Design the fork that turns a robot's camera head from side to side, 4,000 a year, for indoor use. The origin is where the upright pan axis meets the fork's underside, with x across, y rearward and z up: a two-armed servo horn lies on the fork's floor along x, its 7 mm hub pointing down through it and its M1.6 screws at x ±12.1, while the tilt axis runs along x at z 24.5, where a second horn lies against the outside at x -21.5 with its hub pointing inward and one M1.6 screw 12.1 below the axis, and an M3 pivot screw enters from x 21.5. Either servo stalls at 0.15 N m; the head between the sides is 34 wide, has a straight lower edge 11.2 below the tilt axis that reaches 27 forward, and tilts 30 degrees down.

The fork needs two parallel cheeks and a floor, so it is a U of 1.5 mm 5052 sheet, 43 wide outside. The cheeks' inner faces stand 3 clear of the head on each side.

Both horns are screwed straight into the sheet. At stall the two floor screws take 0.15 / (2 × 0.0121) = 6.2 N each, and the single cheek screw 12.4 N. M1.6 threads get four turns in 1.5 mm, enough for that, and spare three tiny nuts. They are tapped after bending. Holes of 7.3 clear the hubs, and a 3.4 mm hole takes the pivot screw.

The floor is 26 long because the head dips past it. At 30 degrees down the head's front corner passes 4.8 in front of the floor and slightly below its top, and its lower edge clears the floor by 2.2. The cheeks rise to 34 and taper toward the top.

The model, in CadQuery:

```python
"""Pan yoke. U that turns on the pan servo. Its underside is z = 0."""

import cadquery as cq

T = 1.5
BEND_R = 1.5  # the least that 5052 bears
BEND_OUT = BEND_R + T
CLEAR = {1.6: 1.8, 2: 2.2, 2.5: 2.7, 3: 3.4, 4: 4.3}  # clearance holes by thread
HORN_HOLES = [4.5 + 1.9 * k for k in range(6)]
HORN_SCREW_R, HORN_HUB_HOLE = HORN_HOLES[4], 7.3
YOKE_W, YOKE_FOOT, YOKE_SHOULDER, YOKE_TOP, YOKE_H, YOKE_SHOULDER_H = 43, 26, 22.4, 10, 34, 28.5
TILT_H = 24.5  # tilt axis above the yoke's underside
SIDES = (1, -1)
HORN_TAP = 1.6  # threads are at their major diameter


def both_sides(half):
    """A symmetric outline from its +x half."""
    return half + [(-x, y) for x, y in reversed(half)]


half = YOKE_W / 2

# the folded sheet
inside = (
    cq.Workplane("XY", origin=(0, 0, T))
    .box(YOKE_W - 2 * T, YOKE_FOOT, YOKE_H, centered=(True, True, False))
    .edges("|Y and <Z")
    .fillet(BEND_R)
)
yoke = (
    cq.Workplane("XY")
    .box(YOKE_W, YOKE_FOOT, YOKE_H, centered=(True, True, False))
    .edges("|Y and <Z")
    .fillet(BEND_OUT)
    .cut(inside)
)

# the outline of its sides, with rounded shoulders and top
outline = (
    cq.Workplane("YZ")
    .polyline(both_sides([(YOKE_FOOT / 2, -1), (YOKE_FOOT / 2, BEND_OUT + 0.5), (YOKE_SHOULDER / 2, YOKE_SHOULDER_H), (YOKE_TOP / 2, YOKE_H)]))
    .close()
    .extrude(half + 1, both=True)
    .edges("|X")
    .filter(lambda e: e.Center().z > TILT_H)
    .fillet(1)
)
yoke = yoke.intersect(outline)

# for the horns' hubs and screws
pan_horn = (
    cq.Workplane("XY")
    .circle(HORN_HUB_HOLE / 2)
    .pushPoints([(s * HORN_SCREW_R, 0) for s in SIDES])
    .circle(HORN_TAP / 2)
    .extrude(T)
)
tilt_horn = (
    cq.Workplane("YZ", origin=(-half, 0, TILT_H))
    .circle(HORN_HUB_HOLE / 2)
    .pushPoints([(0, -HORN_SCREW_R)])
    .circle(HORN_TAP / 2)
    .extrude(T)
)

# for the pivot screw
pivot = cq.Workplane("YZ", origin=(half, 0, TILT_H)).circle(CLEAR[3] / 2).extrude(-T)

result = yoke.cut(pan_horn).cut(tilt_horn).cut(pivot)
```
